A laboratory vacuum oven needs a removable skin over its roof and right side. The left side has its own flat panel.

In mm, x runs back from the front frame, y left from the middle, z up from the underside:

- Frame, base and rear panel: right faces at y -258.8, tops up to z 708.8, back at x 547.
- Left panel: outer face at y 260, top at z 706.4; its upper edge must be covered and held.
- Upper fascia: reaches x -68, 520 wide, front corners chamfered 25, top at z 708.8.
- Door hinges: M6 bolts through the right side at x 12, z 133, 171, 533 and 571.
- Warm air rises in a 25 mm gap inside each side wall. Let it out through at least 20 cm², with no opening over 5 mm.
- Deep channels strike the press brake's ram.
- 300 a year, no press tools.

One folded sheet covers the roof and the right side, 710 mm high. A second full side would make a U too deep for the brake, so on the left the cover turns down only 40 mm. This lap lies over the left panel's top edge, and four screws close the seam.

I use 304 stainless, 1.2 mm thick, punched on a turret and folded. The roof runs on 68 mm over the fascia and follows its chamfers. Small reliefs part this tongue from the folded sides.

Each side has 31 groups of three 4 mm holes along the roof's edge, near the air gap. The 186 holes open 186 × 12.6 = 2,340 mm², or 23 cm², and one punch makes them all.

Seventeen 4.8 mm holes take the screws, set near the edges where the frame, base, fascia and panels lie behind. Four 6.6 mm holes let the hinge bolts through to the structure, so the thin skin doesn't carry the doors alone.

CAD program (build123d, mm):

```python
"""Cover."""

from math import radians, tan
from build123d import *

WIDTH, DEPTH, HEIGHT, AXIS_Z = 520, 547, 710, 352
SKIN = 1.2
SIDE = WIDTH / 2
CEILING = HEIGHT - SKIN
NOSE = 68
CHAMFER = 25
RELIEF = 2
SEAM_Z, SEAM_SCREW_X = 670, (186, 361)  # the far side is a panel of its own, since so deep a U strikes the brake's ram
VENT_D, VENT_X, VENT_Y, VENT_PITCH, VENT_COUNT = 4, 264, 235, (15.9, 12.7), (31, 3)
SCREW_INSET, SIDE_SCREW_Z, FOOT_SCREW_X, TOP_SCREW_Y = 11, (211, 447, 683), (41.5, 273.5, 505.5), (-110, 110)
CLEAR = 4.8
M6_CLEAR = 6.6
OUTER_X = -64
OUTER_T = 24
KNUCKLE_R = 4.1
BOLT_X = 16
BOLT_SPAN = 38
INNER_HINGE_Z, OUTER_HINGE_Z = (-200, 200), (-133, 133)
INNER_PIN = (-4, -SIDE - KNUCKLE_R)
OUTER_PIN = (OUTER_X + OUTER_T - KNUCKLE_R * tan(radians(22.5)), -SIDE - KNUCKLE_R)


def flank(side, x, y, z=0):
    """A place that faces outward on the side -1 or +1, with its own y upward."""
    return Plane((x, side * y, z), (-side, 0, 0), (0, side, 0)).location


SIDE_SCREWS = [(x, z) for x in (SCREW_INSET, DEPTH - SCREW_INSET) for z in SIDE_SCREW_Z]
SIDE_SCREWS += [(x, SCREW_INSET) for x in FOOT_SCREW_X]
COVER_SCREWS = [flank(side, x, SIDE + SKIN * (side > 0 and z > SEAM_Z), z) for side in (-1, 1) for x, z in SIDE_SCREWS]
COVER_SCREWS += [Pos(x, y, HEIGHT) for x in (SCREW_INSET - NOSE, DEPTH - SCREW_INSET) for y in TOP_SCREW_Y]
SEAM_SCREWS = [flank(1, x, SIDE + SKIN, SIDE_SCREW_Z[-1]) for x in SEAM_SCREW_X]
LEAVES = [Pos(*INNER_PIN, z) * turn for turn in (Rot(), Rot(0, 180, 0)) for z in INNER_HINGE_Z]
LEAVES += [Pos(*OUTER_PIN, z) * turn for turn in (Rot(), Rot(0, 180, 45)) for z in OUTER_HINGE_Z]
LEAF_SEATS = [leaf * Pos(BOLT_X, KNUCKLE_R) * Rot(90, 0, 0) for leaf in LEAVES]
HINGE_BOLTS = [seat * p for seat in LEAF_SEATS for p in GridLocations(0, BOLT_SPAN, 1, 2)]
CABINET_BOLTS = [Pos(0, 0, AXIS_Z) * p for p in HINGE_BOLTS[:4]]


def folded(t, *corners, radius=None):
    """Section of folded sheet, which lies to the left of a line through the corners; inside radius t unless given."""
    radius = radius or t
    with BuildSketch() as section:
        with BuildLine():
            Polyline(*corners)
            offset(amount=t, side=Side.LEFT, kind=Kind.INTERSECTION)
        make_face()
        for before, corner, after in zip(corners, map(Vector, corners[1:]), corners[2:]):
            left = (corner - before).cross(Vector(after) - corner).Z > 0
            near, far = section.vertices().sort_by_distance(corner)[:2]
            fillet(near, radius + t if left else radius)
            fillet(section.vertices().sort_by_distance(far)[0], radius if left else radius + t)
    return section.sketch


def nose(back=0):
    """Plan of the fascias, anticlockwise."""
    half = [(-NOSE, CHAMFER - SIDE), (CHAMFER - NOSE, -SIDE), (back, -SIDE)]
    return [(x, -y) for x, y in reversed(half)] + half


with BuildPart() as p:
    with BuildSketch(Plane.YZ):  # the far edge laps over the left panel
        add(folded(SKIN, (SIDE + SKIN, SEAM_Z), (SIDE + SKIN, HEIGHT), (-SIDE, HEIGHT), (-SIDE, 0)))
    extrude(amount=DEPTH)
    with BuildSketch(Plane.XY.offset(CEILING)):  # the top runs on over the upper fascia
        Polygon(*nose(-RELIEF), align=None)
        Rectangle(2 * RELIEF, WIDTH - 4 * RELIEF)
    extrude(amount=SKIN)
    with Locations((VENT_X, -VENT_Y, HEIGHT), (VENT_X, VENT_Y, HEIGHT)), GridLocations(*VENT_PITCH, *VENT_COUNT):
        Hole(VENT_D / 2, 5)
    with Locations(COVER_SCREWS + SEAM_SCREWS):
        Hole(CLEAR / 2, 5)
    with Locations(CABINET_BOLTS):
        Hole(M6_CLEAR / 2, 5)

result = p.part
```
